A light gripper hangs from a robot's much larger tool flange, and this piece joins the two. Datum: centre of the flange's face, z up, mm.

- Flange: 200 across, recess 100 × 8 deep, six M10 on a 160 circle (first on +x), threads 13.5 deep; a reamed 10 mm hole at (69.3, 40) for a dowel that this piece carries.
- Oil plug in the flange's centre, to be reached with a key.
- Signal and air sockets in the flange at (−54.6, ±31.5); fingers must reach their plugs.
- Gripper's hanger below: 12 thick, y = 78 to 90, two M6 at (−8, 84) and (22, 84).
- Valve carrier below: two M6 at (±16, −68).
- Load: 5 kg, and 300 N sideways in an emergency stop.
- Mass counts against payload. 300 a year.

The load is small and the mass counts, so aluminium 6061-T6 it is: a disc turned from a sawn slug, 200 mm across like the flange. It weighs 1.26 kg. A rim outside the flange's 200 mm would carry nothing, as even the hanger's outer corner lies only 99 mm from the centre, yet a disc 250 mm across would weigh 0.76 kg more.

Screw heads set the thickness. The M10 heads sink 9 mm into the underside and keep 7 mm of metal under them, which makes 16 mm. The four M6 screws for the parts below go in from above, 7 mm deep, where the flange covers their heads.

A 6 mm high boss, 0.06 mm smaller than the flange's recess, centres the disc, and a dowel pressed into its reamed hole sets its angle. Two 44 mm windows let fingers reach the plugs. They cut into the boss, but enough of its rim remains to centre. An 18 mm hole in the middle lets a key through to the oil plug. Anodising protects the surface.

The part in CadQuery (millimetres):

```python
"""Adapter disc."""

import math
import cadquery as cq


def polar(r, angle):
    return r * math.cos(math.radians(angle)), r * math.sin(math.radians(angle))


def ring(pcd, count, first=0):
    return [polar(pcd / 2, first + 360 * k / count) for k in range(count)]


def grid(xs, ys):
    return [(x, y) for x in xs for y in ys]


SLIP = 0.06
TOOL_SCREWS, TOOL_DOWEL = ring(160, 6, 0), [polar(80, 30)]  # ISO 9409-1-160-6-M10
FEED_STUBS, STUB_WINDOW = [polar(63, 150), polar(63, 210)], 44  # the sockets for signals and air lie flush in the tool face; fingers reach them through the adapter
ADAPTER_D, ADAPTER = 200, 16  # as wide as the tool flange
HANGER_Y, VALVE_PLATE_Y, PLATE = 78, -74, 12
HANGER_SCREWS, VALVE_PLATE_SCREWS = grid((-8, 22), (HANGER_Y + PLATE / 2,)), grid((-16, 16), (VALVE_PLATE_Y + PLATE / 2,))

ADAPTER_DISC = [(0, -ADAPTER), (ADAPTER_D / 2 - 1, -ADAPTER), (ADAPTER_D / 2, 1 - ADAPTER), (ADAPTER_D / 2, -4), (ADAPTER_D / 2 - 4, 0),
                (50 - SLIP / 2, 0), (50 - SLIP / 2, 5), (49, 6), (0, 6)]

part = cq.Workplane("XZ").polyline(ADAPTER_DISC).close().revolve(360, (0, 0), (0, 1))
part = part.faces("<Z").workplane(origin=(0, 0, -ADAPTER)).pushPoints(TOOL_SCREWS).cboreHole(11, 17, 9)
part = part.faces(">Z").workplane(origin=(0, 0, 6)).pushPoints(FEED_STUBS).hole(STUB_WINDOW)
part = part.copyWorkplane(cq.Workplane("XY")).pushPoints(TOOL_DOWEL).hole(10)
part = part.copyWorkplane(cq.Workplane("XY")).pushPoints(HANGER_SCREWS + VALVE_PLATE_SCREWS).cboreHole(6.6, 11, 7)
part = part.faces("<Z").workplane(origin=(0, 0, -ADAPTER)).hole(18)  # to the drain plug

result = part
```
